A winch's shaft, 8 mm across its hexagon, passes through a drum and needs both a bearing there and a cam that spreads two brake shoes when the load turns it back. From the motor-side face of these shoes, they fill the first 22.25 mm; they run in a 48 mm bore, and their shared opening leaves 7.3 mm either side of the axis, with flats for the cam to press on. A sealed ball bearing 6005 (25 x 47 x 12 mm) follows at 24.25 mm; its inner ring is 32 mm across. The cam takes about 2.3 N m, must lock at a lining friction of 0.3, and turns at up to 9,000 rpm; 3,000 are needed a year.

Cam and bearing seat must run true to each other, so I make them one piece, turned from C45 bar.

The cam is 14 mm thick, 0.3 mm clear of each shoe at rest, with two round lobes centred 3.5 mm off the axis and trimmed to 16 mm wide. The throw decides the locking. At a friction of 0.3 the drum resists at 0.3 x 24 = 7.2 mm of arm, while the cam needs 3.5 + 0.3 x 7 = 5.6 mm, so it locks.

A collar 31 mm across and 2 mm thick keeps the shoes off the bearing. It bears on the inner ring only, so it can't rub on the seal or the outer ring. The 25 mm seat behind it is ground to k5 for a press fit.

The lobes are milled and the hexagon is broached right through, with 0.1 mm of play on the shaft. At least 2 mm of wall remains round its corners.

CAD program (FreeCAD, mm):

```python
"""Brake hub. Cam and bearing seat in one piece; its sealed bearing centres the shaft in the drum and keeps the gears' grease from the shoes."""

import math

import FreeCAD as App
import Part
from FreeCAD import Vector

CAM_T = 14
CAM_W = 16
CAM_THROW = 3.5
SHOE_T = 11
SHOE_PLAY = 0.25
BEARING_BORE = 25
BEARING_W = 12
HUB_COLLAR_D = 31
HUB_COLLAR_T = 2
CAM_L = 2 * SHOE_T + SHOE_PLAY
HEX, HEX_PLAY = 8, 0.1


def hexagon(flats):
    r = flats / 2 / math.cos(math.pi / 6)
    points = [
        Vector(r * math.cos(i * math.pi / 3), r * math.sin(i * math.pi / 3), 0)
        for i in range(6)
    ]
    return Part.Face(Part.makePolygon(points + [points[0]]))


def shaft_section(play):
    return hexagon(HEX + play)


def lobes(length):
    """Turned back by the load, two round lobes wedge the shoes into the drum; with their own rubbing, they lock from a friction of 0.23."""
    x, r = CAM_THROW, CAM_T / 2
    slot = Part.Wire([
        Part.LineSegment(Vector(-x, -r, 0), Vector(x, -r, 0)).toShape(),
        Part.Arc(Vector(x, -r, 0), Vector(x + r, 0, 0), Vector(x, r, 0)).toShape(),
        Part.LineSegment(Vector(x, r, 0), Vector(-x, r, 0)).toShape(),
        Part.Arc(Vector(-x, r, 0), Vector(-x - r, 0, 0), Vector(-x, -r, 0)).toShape(),
    ])
    return Part.Face(slot).extrude(Vector(0, 0, length)).common(
        Part.makeBox(CAM_W, 2 * CAM_T, length, Vector(-CAM_W / 2, -CAM_T, 0))
    )


collar = Part.makeCylinder(HUB_COLLAR_D / 2, HUB_COLLAR_T, Vector(0, 0, CAM_L))
journal = Part.makeCylinder(BEARING_BORE / 2, HUB_COLLAR_T + BEARING_W, Vector(0, 0, CAM_L))

hub = (
    lobes(CAM_L)
    .fuse(collar)
    .fuse(journal)
    .cut(shaft_section(HEX_PLAY).extrude(Vector(0, 0, CAM_L + HUB_COLLAR_T + BEARING_W)))
    .removeSplitter()
)

result = hub
Part.show(result)
```
